In a servo motor the gap of the encoder depends on the rear bearing, so its outer ring must never lift from the floor of its pocket. This part holds it there from the motor's side: the ring is 19 mm across and stands 0.2 mm out of a boss that has three M2.5 threads at radius 14.5, 120° apart. The shaft passes through with an 11 mm neck and turns at up to 6,000 rpm with the inner ring; its 49 N working thrust presses the bearing onto the floor, away from this part, which has a round room 50 mm across and is needed 30,000 times a year.

The ring stands proud by 0.2 mm, give or take the tolerances of two parts, so the retainer has to be springy. It is a flat washer of 301 spring strip, 1 mm thick, and its screws dish it down toward the boss. That keeps a load on the ring with no fitted shim, but only while the ring stands proud. The bearing is 6 mm wide and may be 0.12 mm narrower; with the general tolerance of ±0.1 mm on the pocket's depth of 5.8 mm, the ring could lie 0.02 mm below the boss, where this part can't press on it. The depth from boss to floor must therefore be held to 5.8 ±0.03 mm before the parts are made; the ring then stands out by 0.05 to 0.23 mm.

The hole is 16 mm across, so the plate laps the outer ring by 1.5 mm all round and stays 2.5 mm away from the turning neck. The outside is 36 mm, which leaves 2 mm of metal beyond the 2.9 mm screw holes.

Everything lies in one plane, so a compound die blanks the outline and all holes in one stroke and holds them true to each other. Tumbling takes off the burr, which could otherwise shed into the bearing.

The part in OpenSCAD (millimetres):

```openscad
// Bearing retainer.

$fn = 96;

M25_CLEAR = 2.9;
REAR_HOLE = 16;
RETAINER_D = 36;
RETAINER_T = 1;
RETAINER_SCREW_R = 14.5;
RETAINER_ANGLE = 60;

module ring_of(r, count, first = 0) {
    for (k = [0 : count - 1])
        rotate(first + 360 / count * k)
            translate([r, 0])
                children();
}

// Its screws dish it down onto the boss; it is drawn flat
module retainer() {
    linear_extrude(RETAINER_T)
        difference() {
            circle(d = RETAINER_D);
            circle(d = REAR_HOLE);
            ring_of(RETAINER_SCREW_R, 3, RETAINER_ANGLE)
                circle(d = M25_CLEAR);
        }
}

retainer();
```
